Oil in a robot's wrist is drained and refilled through a window of 46 x 86 mm in the underside. A removable closure is needed. Round the window lies a milled pad of 72.6 x 112.6 mm. From the window's centre it has M4 threads 29 mm to each side, at the middle and 49 mm towards each end. A 3 mm rubber gasket with matching holes lies between and should be squeezed to 2.4 mm. There is no load beyond the oil, the gasket and splashes from the foundry. The closure is opened at every oil change. 300 a year.

A flat plate is all that this asks for: 5052 aluminium sheet, 3 mm thick, cut by laser and painted. It resists spray, adds little weight at the arm's far end and needs no bends or threads.

The outline is 72 x 112 mm with 8 mm corners, 0.3 mm inside the pad all round, so the edge doesn't catch. Six 4.5 mm holes match the threads, and their centres are 7 mm from the edge.

The screws stand 49 mm apart along the sides and 58 mm across the ends. The lid has to stay flat over those spans to keep the gasket squeezed by its 0.6 mm. The two ends are where a leak would show first, and an oil test should look there.

The model, in CadQuery:

```python
"""Sump lid. The window's centre is at x = -184, y = 0, as x counts from the wrist's centre.

The face at z = 0 lies on the gasket; z points down, out of the wrist."""

import cadquery as cq


def corners_of(x, y, about=(0, 0)):
    return [(about[0] + i * x, about[1] + j * y) for i, j in ((1, 1), (-1, 1), (-1, -1), (1, -1))]


LID = 3
CLEARANCE = {3: 3.4, 4: 4.5, 5: 5.5, 6: 6.6, 8: 9, 10: 11, 12: 13.5, 16: 17.5, 20: 22}
SUMP_AT = (-184, 0)
SUMP_LID = (72, 112)
SUMP_SCREWS = corners_of(29, 49, SUMP_AT) + [(SUMP_AT[0] + s * 29, 0) for s in (1, -1)]

holes = cq.Workplane("XY").pushPoints(SUMP_SCREWS).circle(CLEARANCE[4] / 2).extrude(LID)

result = (
    cq.Workplane("XY")
    .center(*SUMP_AT)
    .rect(*SUMP_LID)
    .extrude(LID)
    .edges("|Z")
    .fillet(8)
    .cut(holes)
)
```
